Trolleys are coupled to a tow tractor by a vertical pin that the driver lifts with two fingers. 60 pins are needed a year.

Heights are from the floor.
- The pin drops through three lugs, each 10 mm thick with a 21 mm hole, with undersides at 110, 150 and 240.
- The drawbar eye, made for a 20 mm pin, lies between the two lower lugs and pulls with up to 1,920 N at height 135.
- When down, the pin rests on the top lug and reaches right through the lowest.
- Raised by 46 mm, it leaves the space below height 150 free.
- An 8 mm cross pin, at height 167 when down, lifts it and holds a spring collar of 20.2 mm bore on it.
- It has to find the eye and the lowest hole easily.
- Wet floors, grit.

Eye and collar set the shank at 20 mm. Between the centres of the lower lugs, 40 mm apart, the pull bends it with 1,920 × 40 / 4 = 19.2 N m, which gives 24 MPa. Strength is no issue, so C45 is chosen for wear against eyes and lugs, turned from bar and zinc-plated.

The length follows from the lift. The tip must reach height 150 when raised by 46 mm, so it hangs at 104 when down. That is 6 mm below the lowest lug, and those 6 mm taper to 14 mm to find the holes. The full diameter still fills the lug.

A head of 30 mm, 6 mm high, rests on the top lug and covers its 21 mm hole by 4.5 mm all round. The 8 mm cross hole lies above the middle lug, outside the length that the pull bends.

The part in build123d (millimetres):

```python
"""Hitch pin, upright. z = 0 is the underside of its head, at height 250 when the pin is down."""

from build123d import *

HITCH_PIN_D = 20
HITCH_LUG_Z = (110, 150, 240)
HITCH_T = 10
HITCH_HEAD = HITCH_LUG_Z[2] + HITCH_T
HITCH_OPEN = 46
HITCH_COLLAR, HITCH_SPRING = (36, 12), (25.5, 1.5, 67, 79)  # the collar's diameter and its height under the spring; the spring's diameter, wire, fitted and free length
SPRING_SEAT = HITCH_LUG_Z[2] - HITCH_SPRING[2]
KEEPER_Z, KEEPER = SPRING_SEAT - HITCH_COLLAR[1] / 2, (8, 100)  # the cross pin by which two fingers lift the hitch pin


def facing(at, axis, x_dir=None):
    return Location(Plane(origin=at, x_dir=x_dir, z_dir=axis))


def half_section(*points):
    """The half section of a round piece, from (diameter, z) corners."""
    with BuildSketch(Plane.XZ) as section:
        Polygon(*[(d / 2, z) for d, z in points], align=None)
    return section.sketch


with BuildPart() as pin:
    tip = HITCH_LUG_Z[1] - HITCH_OPEN - HITCH_HEAD
    revolve(half_section((0, tip), (14, tip), (HITCH_PIN_D, tip + 6), (HITCH_PIN_D, 0), (30, 0), (30, 4.5), (27, 6), (0, 6)), Axis.Z)
    with Locations(facing((0, 0, KEEPER_Z - HITCH_HEAD), (0, 1, 0))):
        Hole(KEEPER[0] / 2, HITCH_PIN_D)

result = pin.part
```
